We need the floor of a gyroscope toy's casing, which holds the motor, cells and first gears. Measure from the centre of its underside, z up. A 24.4 mm motor stands on the axis with a worm on its lower shaft end. The worm drives a small gear with 3.3 mm hubs, on a 1.5 mm pin along x at y 4.56, z −4.1. The small gear turns a wheel 13.3 mm across, centred at y 0, z −11.5, which reaches up to it from below. The worm and the small gear, but not the wheel, must plug into a keyed socket of 15.3 × 18.3 mm, 7.5 mm deep, with the short side along x and the keyway, 2.3 × 1.2 mm, toward +x. Four 7.8 mm kit pegs enter 4.6 mm from below on an 80 mm circle at 45°, and a 70 mm lid is screwed on over the same four points. Three AAA cells, at most 10.5 × 44.5 mm, go in from below behind a cover 65.5 mm across and 1.3 mm thick. A toe at 32° and an M2 screw at 210°, 28.8 mm out, hold the cover. A slide switch, 11.6 × 4 mm and 5 mm high, stands at y 27.8 with its lever down through the floor. A deck lies over the cells at z 13 and keeps the motor and the contacts down. A safety line pulls up with 30 N at the edge. Indoors; 50,000 a year.

So many seats in one piece call for an ABS moulding. Nearly all of them open up or down, and only the gear pin's hole needs a slide.

The cells lie in a triangle round the motor. Their bays are 10.7 mm wide and 44.8 mm long, with axes 18.6 mm from the centre. That leaves about 1 mm of wall to the motor's pocket and keeps the cells inside 70 mm.

Each post has a peg socket 4.8 mm deep below and a screw seat further up the same hole. The lid's screws therefore need no holes of their own.

The gear boss is 15 × 18 mm with a key on one side. It is open below, so the small gear drops in; two cradles hold its hubs in line while the pin is pressed across.

Four eyelets, 3.2 mm thick, take the line. At the slot's inner edge 30 N × 3.5 mm acts on 5.4 mm of width: 11 MPa.

The model, in CadQuery:

```python
"""Base."""

import cadquery as cq
from math import atan2, cos, radians, sin, sqrt, tan

DRAFT = 1
FINE_DRAFT = 0.6  # kit faces and cores
WALL = 1.3
BORE_DRAFT = 0.52
RUN = 0.2  # play of a moulded bore on its pin
SLIP = 0.1  # play of a captive part in its seat
KNURL_GRIP = 0.08
LEAD_IN = 0.3
SEAM_GAP = 0.1
PITCH = 10
HOLE, HOLE_LEAD = 7.8, 0.25
COUNTERBORE = (8.4, 0.9)
SOCKET_DEPTH = 4.8
POCKET_CORNER = 0.35
PLUG_LENGTH = 4.5
DRUM = 70
DRUM_IN = 67.2
POST_SEAM = 20
DRUM_SEAM = 10
SEAM_FOOT, SEAM_SHOULDER, SEAM_NECK = 12.3, 15.3, 6.3
POST, POST_CIRCLE, POST_BLEND = 10.4, 80, 1
POST_ANGLE = 45
EAR_POCKET, EAR_POCKET_R, EAR_POCKET_DEPTH = (1.5, 3.4), 34.2, 0.7
BEVEL_TOP, BEVEL = 1.8, 1.2
EYELET_ROOT, EYELET_TIP, EYELET_R, EYELET_Z, EYELET_T = 12, 6, 38.8, 9.6, 3.2
EYELET_HOLE, EYELET_HOLE_R = (2.2, 5), 36.4
LID_BOSS, POST_FLOOR, POST_SPIGOT = 4.9, 15.6, 3
SCREW_CLEAR = 2.5
TIP_ROOM = 0.6
INSERT = (3, 4)
INSERT_BOSS = 6
TOE_ANGLE = 32
TOE_W = 3.6
TOE_REACH = 0.9
TOE_SLOT_R = 29.8
COVER, COVER_T, COVER_PLAY = 65.5, 1.3, 0.4
FLOOR = COVER_T + WALL
COLLAR = 22
BOSS, BOSS_DEPTH, BOSS_CORNER = (15, 18), 7.5, 2.6
BOSS_IN, BOSS_IN_CORNER, BRACKET_X, BRACKET_T = (12.3, 16), 1.2, 3.4, 1.2
KEY = (1.2, 2)  # on one side of the boss, so that it plugs in one way only
CRADLE_T, CRADLE_WALL, CRADLE_DROP = 0.75, 0.9, 0.6  # holds the transmission gear in line for its pin
WELL_ANGLE, WELL_R, WELL, WELL_DEPTH = 210, 28.8, (5.2, 7), 2
THIN = 1.05  # bay roofs, deck and small boxes
BAY_ANGLES, CORNER_ANGLES = (90, 210, 330), (30, 150, 270)
BAY_R, BAY_W, BAY_LENGTH = 18.6, 10.7, 44.8
CELL_Z = 6.6
PLUS_AT, MINUS_AT = 23, -24  # faces of the contacts, along a bay
CONTACT_W = 7
CONTACT_T = 0.3
CONTACT_Z = (3.2, 10)
CONTACT_ROOM = 5.6
RELIEF, RELIEF_Z = 2.4, 8.9  # where two bays meet
DOWEL, DOWEL_LENGTH, COVER_DOWEL_R, DECK_DOWEL_R, DOWEL_BOSS = 2.2, 3.5, 31, 17.5, 4.4
DECK_Z = CELL_Z + BAY_W / 2 + THIN
WIRE, WIRE_WAY = 0.9, 3
MOTOR_D = 24.4
MOTOR_BOSS = 6
MOTOR_BLOCK = (14.9, 7)
SWITCH = (11.6, 4, 5)
SWITCH_R = 27.8
SWITCH_TRAVEL = 2.5
SWITCH_LEVER = (2.5, 2, 4)
SHIFT = 0.2
WORM_WHEEL, TRANSMISSION = (0.4, 11, 0.15), (0.5, 10, SHIFT)
FIRST_WHEEL = (0.5, 25, -SHIFT)
MESH_CLOSE = 0.05  # the small gear and the wheel below it are set so much closer, as their play and the pegs can only part them
WORM_PITCH_D = 4.6
SMALL_PIN = 1.5
SMALL_HUB = 3.3
PIVOT_DROP = 11.5


def centres(a, b):
    return a[0] * (a[1] + b[1]) / 2


def lean(height, angle=FINE_DRAFT):
    return height * tan(radians(angle))


WORM_OFFSET = WORM_PITCH_D / 2 + WORM_WHEEL[0] * (WORM_WHEEL[1] / 2 + WORM_WHEEL[2])
TRANSMISSION_AT = (WORM_OFFSET, sqrt((centres(TRANSMISSION, FIRST_WHEEL) - MESH_CLOSE) ** 2 - WORM_OFFSET**2))
TRANSMISSION_Z = TRANSMISSION_AT[1] - PIVOT_DROP


def turned(*points):
    """A solid of revolution about Z through (radius, z) points."""
    return cq.Workplane("XZ").polyline(points).close().revolve(360, (0, 0, 0), (0, 1, 0))


def core(d, z0, z1, angle=FINE_DRAFT):
    """A round boss or core pin, d across at z0, that narrows by the draft toward z1."""
    return turned((0, z0), (d / 2, z0), (d / 2 - lean(abs(z1 - z0), angle), z1), (0, z1))


def seat(d, z0, z1, lead=LEAD_IN):
    """A parallel bore from its mouth at z0 to z1, with a lead-in."""
    way = 1 if z1 > z0 else -1
    return turned((0, z0), (d / 2 + lead, z0), (d / 2, z0 + way * lead), (d / 2, z1), (0, z1))


def pilot(d, z0, z1):
    """A drafted hole with a lead-in, d across at its middle."""
    way, slope = 1 if z1 > z0 else -1, lean(abs(z1 - z0) / 2, BORE_DRAFT)
    return turned((0, z0), (d / 2 + slope + LEAD_IN, z0), (d / 2 + slope, z0 + way * LEAD_IN), (d / 2 - slope, z1), (0, z1))


def socket_r(depth):
    """A kit socket narrows by its draft, and has its nominal size where the middle of a plug lies."""
    return HOLE / 2 - lean(depth - PLUG_LENGTH / 2, BORE_DRAFT)


def kit_socket(z0, z1):
    """A kit socket from its mouth at z0 to z1, with a counterbore for the peg's band."""
    way, step = 1 if z1 > z0 else -1, COUNTERBORE[1]
    mouth = [(COUNTERBORE[0] / 2, z0), (COUNTERBORE[0] / 2 - lean(step, 3), z0 + way * step)]
    return turned((0, z0), *mouth, (socket_r(step + HOLE_LEAD), z0 + way * (step + HOLE_LEAD)), (socket_r(abs(z1 - z0)), z1), (0, z1))


def drafted(sketch, z0, z1, angle=FINE_DRAFT):
    """A sketch, laid at z0 and drawn to z1, narrowing by the draft."""
    return cq.Workplane("XY").placeSketch(sketch).extrude(z1 - z0, taper=angle).translate((0, 0, z0))


def pad(size, corner, at=(0, 0)):
    outline = cq.Sketch().push([at]).rect(*size).reset()
    return outline.vertices().fillet(corner).reset() if corner else outline


def flared(size, corner, at, z0, z1, angle=BORE_DRAFT):
    """A pad, laid at z0 and drawn to z1, widening by the draft."""
    grow = lean(abs(z1 - z0), angle)
    wide = pad((size[0] + 2 * grow, size[1] + 2 * grow), corner + grow if corner else 0, at)
    return drafted(wide, z1, z0, angle)


def placed(body, locations):
    """Copies of a body at all the locations."""
    return cq.Workplane("XY").newObject([s.moved(at) for at in locations for s in body.vals()])


def at_angles(angles, r=0):
    return [cq.Location((0, 0, 0), (0, 0, 1), a) * cq.Location((r, 0, 0)) for a in angles]


def at_posts(r=POST_CIRCLE / 2):
    return at_angles([POST_ANGLE + 90 * i for i in range(4)], r)


def bay_frame(angle):
    """X along the cell toward its plus, Y outward; the origin lies under the cell's middle."""
    return cq.Location((0, 0, 0), (0, 0, 1), angle - 90) * cq.Location((0, BAY_R, 0))


def ears(width, z0, z1):
    """Two crossed bars that end in the posts, width across at z0."""
    bar = cq.Workplane("XY").slot2D(POST_CIRCLE + width, width).extrude(z1 - z0, taper=FINE_DRAFT).translate((0, 0, z0))
    return placed(bar, at_angles((POST_ANGLE, -POST_ANGLE)))


def spun(point, angle):
    c, s = cos(radians(angle)), sin(radians(angle))
    return (point[0] * c - point[1] * s, point[0] * s + point[1] * c)


def case_plan(z):
    """The outline of drum and posts at the height z; it narrows downward by the draft."""
    inset = lean(POST_SEAM - z)
    r, w, blend, end = DRUM / 2 - inset, POST / 2 - inset, POST_BLEND + inset, POST_CIRCLE / 2
    # centre of the blend between drum and post
    y = POST / 2 + POST_BLEND
    x = sqrt((DRUM / 2 + POST_BLEND) ** 2 - y**2)
    turn = atan2(y, x)
    middle = radians(225) + turn / 2
    bx, by = x + blend * cos(middle), y + blend * sin(middle)
    dx, dy = r * cos(turn), r * sin(turn)
    outline = cq.Workplane("XY", origin=(0, 0, z)).moveTo(*spun((dx, -dy), POST_ANGLE))
    for i in range(4):
        points = [(bx, -by), (x, -w), (end, -w), (end + w, 0), (end, w), (x, w), (bx, by), (dx, dy), spun((r, 0), 45), (dy, dx)]
        p = [spun(point, POST_ANGLE + 90 * i) for point in points]
        outline = (
            outline.threePointArc(p[0], p[1])
            .lineTo(*p[2])
            .threePointArc(p[3], p[4])
            .lineTo(*p[5])
            .threePointArc(p[6], p[7])
            .threePointArc(p[8], p[9])
        )
    return outline.close().val()


def below_seam():
    """All under the seam between base and lid, which steps up at each post."""
    side = [(DRUM, -PITCH), (DRUM, DRUM_SEAM), (SEAM_FOOT, DRUM_SEAM), (SEAM_NECK, SEAM_SHOULDER), (SEAM_NECK - lean(POST_SEAM - SEAM_SHOULDER, 3), POST_SEAM)]
    room = cq.Workplane("XZ").polyline(side + [(-x, z) for x, z in side[::-1]]).close().extrude(DRUM, both=True)
    return room.rotate((0, 0, 0), (0, 0, 1), POST_ANGLE).union(room.rotate((0, 0, 0), (0, 0, 1), -POST_ANGLE))


def bay():
    """The room of one cell, open below."""
    r, slope = BAY_W / 2, lean(CELL_Z)
    return (
        cq.Workplane("YZ")
        .moveTo(-r, CELL_Z)
        .threePointArc((0, CELL_Z + r), (r, CELL_Z))
        .lineTo(r + slope, 0)
        .lineTo(-r - slope, 0)
        .close()
        .extrude(BAY_LENGTH, both=True)
        .intersect(drafted(pad((BAY_LENGTH + 2 * slope, 2 * BAY_W), 1), 0, DECK_Z))
    )


def bay_roof():
    """The half round over one cell."""
    r = BAY_W / 2 + THIN
    return (
        cq.Workplane("YZ")
        .moveTo(-r, CELL_Z)
        .threePointArc((0, CELL_Z + r), (r, CELL_Z))
        .close()
        .extrude((BAY_LENGTH - 3 * THIN) / 2, both=True)
    )


def contact_room(face, way):
    """At one end of a bay: a shaft for the nub or the spring, and two grooves for the contact plate, which the deck keeps down."""
    back, front = face + way * (CONTACT_T + lean(DRUM_SEAM) + SEAM_GAP), way * (BAY_LENGTH / 2 - 1)
    shaft = drafted(pad((abs(back - front), CONTACT_ROOM + 2 * lean(DRUM_SEAM)), SEAM_GAP * 2, ((back + front) / 2, 0)), DRUM_SEAM, 0)
    groove = flared((CONTACT_T + SLIP, CONTACT_W + SLIP), 0, (face + way * CONTACT_T / 2, 0), CONTACT_Z[0], DRUM_SEAM)
    return shaft.union(groove)


def switch_slot():
    return pad((SWITCH_LEVER[0] + SWITCH_TRAVEL + 1, SWITCH_LEVER[1] + 1), LEAD_IN, (0, SWITCH_R))


def well(grow):
    """The pocket for the cover's screw."""
    return pad((WELL[0] + 2 * grow, WELL[1] + 2 * grow), LEAD_IN * 2 + grow, (WELL_R, 0))


def toe_room(reach, z0, z1):
    """The room for the cover's toe, out to the radius reach."""
    return flared((reach - TOE_SLOT_R, TOE_W + 2 * RUN), LEAD_IN, ((reach + TOE_SLOT_R) / 2, 0), z0, z1)


def gear_boss():
    """The gear boss with its key."""
    key = drafted(pad((2 * KEY[0], KEY[1]), POCKET_CORNER * 2, (BOSS[0] / 2, 0)), 0, -BOSS_DEPTH)
    boss = drafted(pad(BOSS, BOSS_CORNER), 0, -BOSS_DEPTH).union(key)
    return boss.faces("<Z").edges().chamfer(LEAD_IN)


def gear_room():
    """The inside of the gear boss, open below: beside the bracket, and under the two cradles of the transmission gear."""
    notch, wall = SMALL_HUB + 2 * RUN, -BOSS_IN[0] / 2
    edge = WORM_OFFSET - notch / 2 - CRADLE_WALL
    flare = notch / 2 + lean(PITCH / 4, 15)
    inside = pad(BOSS_IN, BOSS_IN_CORNER).push([(BRACKET_X + BRACKET_T / 2, 0)]).rect(BRACKET_T, BOSS[1], mode="s").reset()
    hub_way = (
        cq.Workplane("YZ", origin=(0, WORM_OFFSET, TRANSMISSION_Z))
        .moveTo(-notch / 2, 0)
        .threePointArc((0, notch / 2), (notch / 2, 0))
        .lineTo(flare, -PITCH / 4)
        .lineTo(-flare, -PITCH / 4)
        .close()
        .extrude(BOSS[0], both=True)
    )
    room = drafted(inside, -BOSS_DEPTH, COVER_T)
    for x in (wall, BRACKET_X):
        cradle = flared((2 * CRADLE_T, BOSS[1] / 2), SEAM_GAP, (x, edge + BOSS[1] / 4), TRANSMISSION_Z - CRADLE_DROP, FLOOR, FINE_DRAFT)
        room = room.cut(cradle.cut(hub_way))
    return room


def transmission_hole():
    """Through the boss's left wall and the bracket; the pin stops on the right wall."""
    hole = seat(SMALL_PIN + SLIP / 2, -BOSS[0] / 2, BRACKET_X + BRACKET_T + RUN)
    return hole.rotate((0, 0, 0), (0, 1, 0), 90).translate((0, WORM_OFFSET, TRANSMISSION_Z))


r, fill = DRUM / 2, DRUM_SEAM
foot = r - lean(POST_SEAM - BEVEL_TOP)
bays = [bay_frame(a) for a in BAY_ANGLES]

# one of the three rooms outside the cells
segment_r, chord = DRUM_IN / 2 - SEAM_GAP * 2, BAY_R + BAY_W / 2 + THIN
segment = (
    cq.Sketch()
    .circle(segment_r)
    .push([(0, chord - segment_r)])
    .rect(4 * segment_r, 2 * segment_r, mode="s")
    .reset()
    .vertices()
    .fillet(0.8)
    .reset()
)
# one of the three rooms round the motor
flat = BAY_R - BAY_W / 2 - WALL
corner = (
    cq.Sketch()
    .polygon([(0, 2 * flat), (-flat * sqrt(3) / 2, flat / 2), (flat * sqrt(3) / 2, flat / 2), (0, 2 * flat)])
    .circle(MOTOR_D / 2 + WALL, mode="s")
    .vertices()
    .fillet(0.8)
    .reset()
)
eyelet = (
    cq.Sketch()
    .polygon([(r - 1, -EYELET_ROOT / 2), (EYELET_R, -EYELET_TIP / 2), (EYELET_R, EYELET_TIP / 2), (r - 1, EYELET_ROOT / 2), (r - 1, -EYELET_ROOT / 2)])
    .vertices(">X")
    .fillet(2.5)
    .reset()
)

# Drum, posts and eyelets
quarters = at_angles((0, 90, 180, 270))
base = (
    cq.Workplane(obj=cq.Solid.makeLoft([case_plan(BEVEL_TOP), case_plan(POST_SEAM)], True))
    .union(core(2 * foot - SEAM_GAP, BEVEL_TOP, BEVEL_TOP - BEVEL, 45))
    .union(ears(POST - 2 * lean(POST_SEAM - BEVEL_TOP), BEVEL_TOP, 0))
    .intersect(below_seam())
    .cut(core(DRUM_IN, POST_SEAM, fill))
    .cut(core(COVER + COVER_PLAY, 0, COVER_T))
    .union(placed(drafted(eyelet, EYELET_Z, EYELET_Z - EYELET_T, DRAFT), quarters))
    .cut(placed(drafted(pad(EYELET_HOLE, 1, (EYELET_HOLE_R, 0)), EYELET_Z - EYELET_T, EYELET_Z, DRAFT), quarters))
    .cut(placed(drafted(pad(EAR_POCKET, LEAD_IN), 0, 2 * EAR_POCKET_DEPTH, 3), at_posts(EAR_POCKET_R + LEAD_IN)))
    .cut(placed(kit_socket(0, SOCKET_DEPTH), at_posts()))
    .cut(placed(core(HOLE - RUN, SOCKET_DEPTH, POST_FLOOR), at_posts()))
    .cut(placed(seat(LID_BOSS + RUN / 2, POST_SEAM, POST_SEAM - POST_SPIGOT), at_posts()))
    .cut(placed(cq.Workplane("XY").circle(SCREW_CLEAR / 2).extrude(POST_SEAM), at_posts()))
)

# Rooms under the deck
pocket = (MOTOR_D + SLIP) / 2
motor_room = turned((0, FLOOR), (pocket, FLOOR), (pocket + lean(fill - FLOOR), fill - LEAD_IN), (pocket + LEAD_IN, fill), (0, fill))
motor_block = pad((PITCH / 2, MOTOR_BLOCK[1] + 2 * lean(fill - FLOOR) + RUN / 2), LEAD_IN, (MOTOR_D / 2, 0))
deck_dowels = at_angles(CORNER_ANGLES[1:], DECK_DOWEL_R)
base = (
    base.cut(placed(drafted(segment, fill, FLOOR), at_angles([a - 90 for a in BAY_ANGLES])))
    .cut(placed(drafted(corner, fill, FLOOR), at_angles([a - 90 for a in CORNER_ANGLES])))
    .union(placed(bay_roof(), bays))
    .cut(motor_room)
    .cut(placed(drafted(motor_block, fill, FLOOR), at_angles(CORNER_ANGLES[:1])))
    .union(placed(core(DOWEL_BOSS, FLOOR, DECK_Z), deck_dowels))
    .cut(placed(pilot(DOWEL, DECK_Z, DECK_Z - DOWEL_LENGTH - TIP_ROOM), deck_dowels))
)

# Switch pocket, and the boss of the cover's screw
base = (
    base.union(drafted(pad((SWITCH[0] + 2 * WALL, SWITCH[1] + 2 * WALL + 1), 1, (0, SWITCH_R - 0.5)), FLOOR, FLOOR + SWITCH[2] - 1))
    .cut(flared((SWITCH[0] + SLIP, SWITCH[1] + SLIP), 0, (0, SWITCH_R), FLOOR, FLOOR + SWITCH[2]))
    .cut(drafted(switch_slot(), COVER_T, FLOOR))
    .union(placed(drafted(well(2 * THIN + RUN), FLOOR, WELL_DEPTH + THIN + WALL), at_angles([WELL_ANGLE])))
    .cut(placed(drafted(well(THIN + RUN), COVER_T, WELL_DEPTH + THIN), at_angles([WELL_ANGLE])))
    .union(placed(core(INSERT_BOSS, WELL_DEPTH + THIN, fill), at_angles([WELL_ANGLE], WELL_R)))
    .cut(placed(pilot(INSERT[0] - KNURL_GRIP, WELL_DEPTH + THIN, fill), at_angles([WELL_ANGLE], WELL_R)))
)

# Cell bays
base = (
    base.cut(placed(bay(), bays))
    .cut(placed(contact_room(PLUS_AT, 1), bays))
    .cut(placed(contact_room(MINUS_AT, -1), bays))
    .cut(placed(core(RELIEF, 0, RELIEF_Z), at_angles(CORNER_ANGLES, 2 * BAY_R - BAY_W)))
    .cut(placed(pilot(DOWEL, COVER_T, RELIEF_Z), at_angles(CORNER_ANGLES[1:], COVER_DOWEL_R)))
    # ledge for the cover's toe
    .cut(placed(toe_room((COVER + COVER_PLAY) / 2, FLOOR, 0), at_angles([TOE_ANGLE])))
    .cut(placed(toe_room(COVER / 2 + TOE_REACH + SLIP, FLOOR, POST_SEAM), at_angles([TOE_ANGLE])))
    # way for the motor lead
    .cut(placed(drafted(pad((WIRE_WAY, 2 * BAY_W), 1), DECK_Z, DECK_Z - 2 * WIRE, 3), bays[:1]))
)

# Gear boss, with the bracket of the transmission gear
base = (
    base.union(core(COLLAR, COVER_T, 0))
    .union(gear_boss())
    .cut(gear_room())
    .cut(core(MOTOR_BOSS + 1, FLOOR, COVER_T))
    .cut(transmission_hole())
)

result = base
```
